- Carries a robot torso's three circuit boards, so that they can be wired on the bench and put in from the back together.
- Computer: 85 x 56, M2.5 holes on 58 x 49, 4 W. Power board: 84 x 46, M2.5 holes on 76 x 38. Servo controller: 28 x 46, two M2 holes 40 apart. Their component sides face the back.
- Datum: desk level under the neck's axis; x right, y forward, z up, in mm.
- It passes through an opening in the torso's back, 88 wide at z = 13, 100 wide from z = 72 to 194, and lands on a frame at y = -21.
- The frame has M3 threads at x = ±43.5, z = 174 and x = ±25, z = 19.
- Three cables from the moving head pass near x = 16, z = 156 and must be anchored there.
- The computer and the power board need air from both sides.
- Two a year; rooms up to 25 °C.

Three boards on one plane call for a plate. It is 3 mm thick, 165 mm high and at most 98 mm wide, which leaves 1 mm on each side in the opening. It narrows downward with the opening.

The power board goes at the bottom. The computer stands upright above it, with the controller at its side.

Standoffs 4 mm high and 7 mm across keep the soldered pins off the plate. Their inserts are 4 mm long and end at the plate's face. Only the holes run on into the plate, to leave room under the screws' tips: they are 5.4 mm deep for M2.5 and 5 mm for M2, in 7 mm of plastic.

Behind the computer and the power board the plate has windows of 36 x 44 and 60 x 32 mm, for air. A third lets leads through and gives access to the memory card. Two slots take a cable tie for the head's cables, so a pull from the head ends here and not at the plugs.

It is black PLA, printed flat with the standoffs up, and needs no supports.

The part in build123d (millimetres):

```python
"""Electronics tray, drawn lying flat: x is the torso's x, y its z (height), and z points to its back.
z = 0 is the plate's face under the standoffs, at y = -24 in the torso."""

from build123d import *

BOSS_D = 7
INSERT_LENGTH = 4  # brass heat-set inserts, in holes of d + 1
CLEARANCE = {2: 2.4, 2.5: 2.9, 3: 3.4}
PLAY = 0.3  # a side, round what is pushed into a printed pocket
TRAY_THICKNESS = 3
STANDOFF = 4
TRAY_LINE = [(42.5, 14), (49, 72), (49, 179), (36, 179), (33, 166)]  # its right half
TRAY_WINDOWS = [(-20, 116, 36, 44), (0, 46, 60, 32), (-23, 76, 28, 11)]  # air for the computer and the converters; leads and memory card
TRAY_SCREWS = [(-43.5, 174), (43.5, 174), (-25, 19), (25, 19)]
COMPUTER_AT = (-20, 125.5)
COMPUTER_HOLES = [(x, y) for x in (-39, 19) for y in (-24.5, 24.5)]
CONTROLLER_AT = (34.5, 99)
CONTROLLER_HOLES = [(-3.5, 20), (-3.5, -20)]
POWER_AT = (0, 46)
POWER_HOLES = [(x, y) for x in (-38, 38) for y in (-19, 19)]
TIE_SPAN, TIE_LOOP, TIE_STRAP = 6, 9.5, (1, 2.5)
TRAY_TIE_AT = (16, 156)
DOWN = (Align.CENTER, Align.CENTER, Align.MAX)


def pattern(place, points, z=0):
    return [place * Pos(x, y, z) for x, y in points]


COMPUTER_PLACE, POWER_PLACE, CONTROLLER_PLACE = Pos(*COMPUTER_AT, STANDOFF) * Rot(0, 0, 90), Pos(*POWER_AT, STANDOFF), Pos(*CONTROLLER_AT, STANDOFF)
TRAY_TIE = Pos(*TRAY_TIE_AT, -TRAY_THICKNESS) * Rot(-90, 0, 0)
BOARD_POSTS = [*pattern(COMPUTER_PLACE, COMPUTER_HOLES), *pattern(POWER_PLACE, POWER_HOLES)]
CONTROLLER_POSTS = pattern(CONTROLLER_PLACE, CONTROLLER_HOLES)


def insert_holes(places, d, spare=1, length=INSERT_LENGTH):
    """Holes for heat-set inserts of thread d, with room under the screw's tip."""
    with Locations(*places):
        Cylinder((d + 1) / 2, length + spare, align=DOWN, mode=Mode.SUBTRACT)


def tie_slots(place, sides=(1, -1)):
    """Through a wall, for a cable tie's strap."""
    with Locations(*pattern(place, [(side * ((TIE_SPAN + TIE_STRAP[0]) / 2 + PLAY), 0) for side in sides])):
        Box(TIE_STRAP[0] + 2 * PLAY, 2 * TIE_LOOP, TIE_STRAP[1] + 2 * PLAY, mode=Mode.SUBTRACT)


with BuildPart() as tray:
    with BuildSketch() as plate:
        Polygon(*TRAY_LINE, *((-x, y) for x, y in TRAY_LINE[::-1]), align=None)
        fillet(plate.vertices(), 3)
        for x, y, width, height in TRAY_WINDOWS:
            with Locations((x, y)):
                RectangleRounded(width, height, 3, mode=Mode.SUBTRACT)
        with Locations(*TRAY_SCREWS):
            Circle(CLEARANCE[3] / 2, mode=Mode.SUBTRACT)
    extrude(amount=-TRAY_THICKNESS)
    with Locations(*BOARD_POSTS, *CONTROLLER_POSTS):
        Cylinder(BOSS_D / 2, STANDOFF, align=DOWN)
    insert_holes(BOARD_POSTS, 2.5, 1.4)
    insert_holes(CONTROLLER_POSTS, 2)
    tie_slots(TRAY_TIE)

result = tray.part
```
